Hot air for burning smoke comes up a duct at the back of a stove's firebox and must be shared between two side channels. This part joins them. Heights count from the side channels' middle, depths from the back wall.

- Side walls are 524 mm apart; the box's rear corners have 5 mm inside radius.
- The side channels lie on the side walls, 38 mm wide and 82 mm high outside, 3 mm thick. Their open rear ends stop at depth 38.
- The duct, 80 × 30 mm outside and 3 mm thick, stands against the back wall at mid-width. It is cut to length to suit.
- The air finally leaves through 923 mm² of jets, which should do the metering.
- A baffle ends just in front, its top edge at height 43. Smoke mustn't slip behind it.
- Brick retainers are welded to the front.
- Make 1,500 a year.

The back wall can be the fourth side of the duct, so a U section is enough: 3 mm S235, laser cut, two bends, 524 mm long and 38 mm deep.

It is 94 mm high. That leaves 6 mm above and below each 82 mm side channel, which the bends' outside radius takes up: the web is flat just to the side channel's edges, and the weld lies where the round begins. It also puts the top at height 47, above the baffle's edge.

At each end the web is notched 34 × 62 mm, which opens into the side channel but stays inside its walls. The lower flange has a notch 68 mm wide and 22 mm deep from the wall. Over the duct's bore it leaves 68 × 19 mm, about 1,290 mm², so the jets remain the narrowest place.

The flanges' rear corners are rounded 5 mm to fit the bend in the firebox wall. All joints are seam welded, since a leak here would bypass the jets.

The model, in CadQuery:

```python
"""Rear channel. Y counts from the web's front face, so the back wall is at Y = 38; Z counts from the side channels' middle."""

import cadquery as cq

BOX_X = 267
WALL = 5
DUCT_T = 3
IN_X = BOX_X - WALL
CHANNEL = 38
REAR_CHANNEL_H = 94
DUCT_NOTCH = (68, 22)
CHANNEL_NOTCH = (34, 62)

inside = (
    cq.Workplane("XY", origin=(0, DUCT_T, 0))
    .box(2 * IN_X, CHANNEL - DUCT_T, REAR_CHANNEL_H - 2 * DUCT_T, centered=(True, False, True))
    .edges("|X and <Y")
    .fillet(DUCT_T)
)

channel = (
    cq.Workplane("XY")
    .box(2 * IN_X, CHANNEL, REAR_CHANNEL_H, centered=(True, False, True))
    .edges("|X and <Y")
    .fillet(2 * DUCT_T)
    .cut(inside)
    .edges("|Z and >Y")
    .fillet(WALL)
)

side_notches = (
    cq.Workplane("XY")
    .pushPoints([(IN_X, 0), (-IN_X, 0)])
    .box(2 * CHANNEL_NOTCH[0], 2 * DUCT_T, CHANNEL_NOTCH[1])
)
channel = channel.cut(side_notches)  # into the side channels

duct_notch = cq.Workplane("XY", origin=(0, CHANNEL, -REAR_CHANNEL_H / 2)).box(
    DUCT_NOTCH[0], 2 * DUCT_NOTCH[1], 2 * DUCT_T
)
channel = channel.cut(duct_notch)  # from the rear duct

result = channel
```
